A wheel hub is clamped onto its shaft by one central M8 screw of class 10.9. This part spreads the screw's pull onto the hub; 600 a year.

- Datum: the hub's outer face, z outward. The hub's bore is 30 mm with a 0.5 mm chamfer, so the face begins at 31 mm.
- That face lies at the bottom of a round recess, 50 mm across and 7.7 mm deep. Nothing, the screw's head included, may stand out of the recess.
- The shaft ends at z = −0.5. It has a recess of its own, 19.5 mm across and 5 mm deep, with the M8 thread in its floor. Only the hub may be pressed, never the shaft.
- The wheel tips the hub with up to 100 N m. The hub's inner seat is a ring of about 31 to 35.5 mm, which must not open. The hub's keyway, 8 mm wide and 3.3 mm deep, runs right through and cuts this ring at one place.
- The wheel comes off for repairs, so the part is reused.

The clamp force comes first. A whole ring of 31 to 35.5 mm begins to open when the moment exceeds the force times about 7.8 mm. The keyway takes 8 mm out of it, and opposite the keyway only about 6.3 mm is left. At 24 N m the M8 screw pulls 24 / (0.2 × 0.008) = 15 kN, which holds only 95 N m against the 100 needed. So it must be tightened to 28 N m: it then pulls 17.5 kN, which holds up to 110 N m.

An M8 cap head is 8 mm high and would stand out of the recess, so the screw is countersunk. Its cone is 4.5 mm deep, as deep as the flange is thick. A plain disc would end in a sharp edge there, so a 19 mm boss carries the metal on by 5 mm into the shaft's recess. It stops 0.5 mm above the floor, and only the hub is pressed.

The flange is 40 mm across and bears on the hub from 31 mm outward. As it bridges the bore under 17.5 kN, it is of 42CrMo4, bought quenched and tempered. All its surfaces are round, so it is turned from bar.

The part in CadQuery (millimetres):

```python
"""End washer."""

import cadquery as cq

LEAD_IN = 0.5
CLEAR = {2.5: 2.9, 3: 3.4, 4: 4.5, 5: 5.5, 8: 9}
SUNK_HEAD = 2.24  # ISO 10642 head, in diameters
END_WASHER_D, END_WASHER_T = 40, 4.5  # the end screw, 10.9 at 28 N m, pulls 17.5 kN, which keeps the hub seated up to 110 N m
END_BOSS_D = 19
END_BOSS_H = 5
END_WASHER_OUTLINE = [(CLEAR[8], -END_BOSS_H), (END_BOSS_D, -END_BOSS_H, LEAD_IN), (END_BOSS_D, 0), (END_WASHER_D, 0, LEAD_IN), (END_WASHER_D, END_WASHER_T, 1), (8 * SUNK_HEAD, END_WASHER_T),
                      (CLEAR[8], END_WASHER_T - (8 * SUNK_HEAD - CLEAR[8]) / 2)]


def corners(outline):
    """The (radius, z) points of an outline, with its chamfers worked in."""
    points = [cq.Vector(p[0] / 2, p[1]) for p in outline]
    result = []
    for k, (point, given) in enumerate(zip(points, outline)):
        neighbours = (points[k - 1], points[(k + 1) % len(points)])
        result += [point + (other - point).normalized() * given[2] for other in neighbours] if len(given) > 2 else [point]
    return [(p.x, p.y) for p in result]


washer = (
    cq.Workplane("XZ")
    .polyline(corners(END_WASHER_OUTLINE))
    .close()
    .revolve(360, (0, 0), (0, 1))
)

result = washer
```
